Inside a robot's arm a short vertical countershaft passes motion from one toothed belt to the next. This is its upper, driven pulley.

Datum: the shaft's upper shoulder, heights upward.

- Shaft end: 8 mm in diameter, 13.5 mm long, with a flat 0.5 mm deep over its last 8 mm.
- Belt: 3GT, 9 mm wide, running from -5.5 to +3.5 mm. It comes from an 18-tooth flanged pulley; reduction 3.22:1.
- Just below, the fixed bearing housing, 30 mm across, ends at -2.5 mm. A clip 14 mm across turns with the shaft, up to -1.5 mm.
- Three housing screws, M4 and M5, lie 90° apart, 21.5 mm from the axis. They must be tightened from above with this pulley in place.
- Peak torque 3.4 N m, belt pull 122 N.
- The yearly number is 1,000.

3.22 × 18 gives 58 teeth, 54.6 mm across the tips. Ready-toothed 6061-T6 stock is sawn and turned, so no teeth need cutting. The small pulley's flanges keep the belt on.

The belt runs level with the top of the housing. I therefore hollow the pulley from below, 49 mm wide and 6 mm deep, and it sits over the housing like a cap. A 4 mm web remains and rests on the shaft's shoulder. The rim is only 1.6 mm thick under the tooth roots, which I accept for a pull of 122 N.

Four 7 mm holes through the web, 90° apart on a 42 mm circle, let a key down to the housing's screws. At each quarter turn all three line up.

A hub 20 mm across and 9 mm high stands above the belt. It carries two M4 set screws at right angles, one of them on the shaft's flat.

The model, in CadQuery:

```python
"""Large pulley U2. Heights run upward from the rim's lower face, which lies 6 mm below the shaft's upper shoulder."""

import math
import cadquery as cq


def polar(radius, angle, centre=(0, 0)):
    return centre[0] + radius * math.cos(math.radians(angle)), centre[1] + radius * math.sin(math.radians(angle))


def ring(diameter, count, start=0, centre=(0, 0)):
    return [polar(diameter / 2, start + k * 360 / count, centre) for k in range(count)]


MOTOR_SHAFT = 8
HUBS_D = {3: 16, 4: 20}  # by the size of a hub's two set screws
GT_PITCH = 3
CORD = 0.381
GT_GROOVE = [(1.16, 0), (0.99, 0.06), (0.9, 0.22), (0.8, 0.59), (0.6, 0.93), (0, 1.17)]  # half width and depth, along the tip's round, the flank and the root
BELT_U1 = (76, 18, 58)
NARROW_BELT = 9
BELT_PLAY = 0.5
COUNTER_ANGLE = 213
U2_RECESS, U2_WEB, U2_HUB, KEY_HOLES, KEY_HOLE_D = 49, 4, 9, ring(42, 4, COUNTER_ANGLE), 7  # a key reaches the housing's screws through the web


def pulley_radius(teeth):
    return GT_PITCH * teeth / (2 * math.pi) - CORD


def groove_points(teeth, k):
    """Across the k-th 3GT groove, from land to land."""
    across = [*[(-half, depth) for half, depth in GT_GROOVE], *GT_GROOVE[-2::-1]]
    return [polar(r := pulley_radius(teeth) - depth, k * 360 / teeth + math.degrees(half / r)) for half, depth in across]


def grooves(teeth, z0, z1):
    points = groove_points(teeth, 0)
    gap = cq.Workplane("XY", origin=(0, 0, z0)).moveTo(*points[0])
    for k in range(0, len(points) - 1, 2):
        gap = gap.threePointArc(points[k + 1], points[k + 2])
    gap = (
        gap.lineTo(points[-1][0] + 0.5, points[-1][1])
        .lineTo(points[0][0] + 0.5, points[0][1])
        .close()
        .extrude(z1 - z0)
        .val()
    )
    return cq.Workplane("XY").polarArray(0, 0, 360, teeth).eachpoint(lambda loc: gap.moved(loc))


def radial_plane(angle, z):
    """On an axis at height z, looking outward at that angle."""
    return cq.Plane((0, 0, z), (0, 0, 1), (*polar(1, angle), 0))


def bore_profile(z0, z1, diameter=MOTOR_SHAFT):
    return [(diameter / 2 + 0.3, z0), (diameter / 2, z0 + 0.3), (diameter / 2, z1 - 0.3), (diameter / 2 + 0.3, z1)]


def rim_profile(teeth, z0, z1):
    return [(pulley_radius(teeth), z0), (pulley_radius(teeth), z1)]


NARROW_TEETH = NARROW_BELT + 2 * BELT_PLAY
U2_SET_SCREW = NARROW_TEETH + 5.2


def large_pulley_profile():
    hub, top, web = HUBS_D[4] / 2, NARROW_TEETH + U2_HUB, NARROW_TEETH - U2_WEB
    outside = [*rim_profile(BELT_U1[2], 0, NARROW_TEETH), (hub, NARROW_TEETH), (hub, top - 0.3), (hub - 0.3, top)]
    return outside, [(U2_RECESS / 2, 0), (U2_RECESS / 2, web), *bore_profile(web, top)]


outside, inside = large_pulley_profile()
pulley = (
    cq.Workplane("XZ")
    .polyline([*outside, *inside[::-1]])
    .close()
    .revolve(360, (0, 0, 0), (0, 1, 0))
    .cut(cq.Workplane("XY").pushPoints(KEY_HOLES).circle(KEY_HOLE_D / 2).extrude(NARROW_TEETH))
)
for angle in (0, 90):
    pulley = pulley.cut(cq.Workplane(radial_plane(angle, U2_SET_SCREW)).circle(4 / 2).extrude(HUBS_D[4]))
pulley = pulley.cut(grooves(BELT_U1[2], 0, NARROW_TEETH))

result = pulley
```
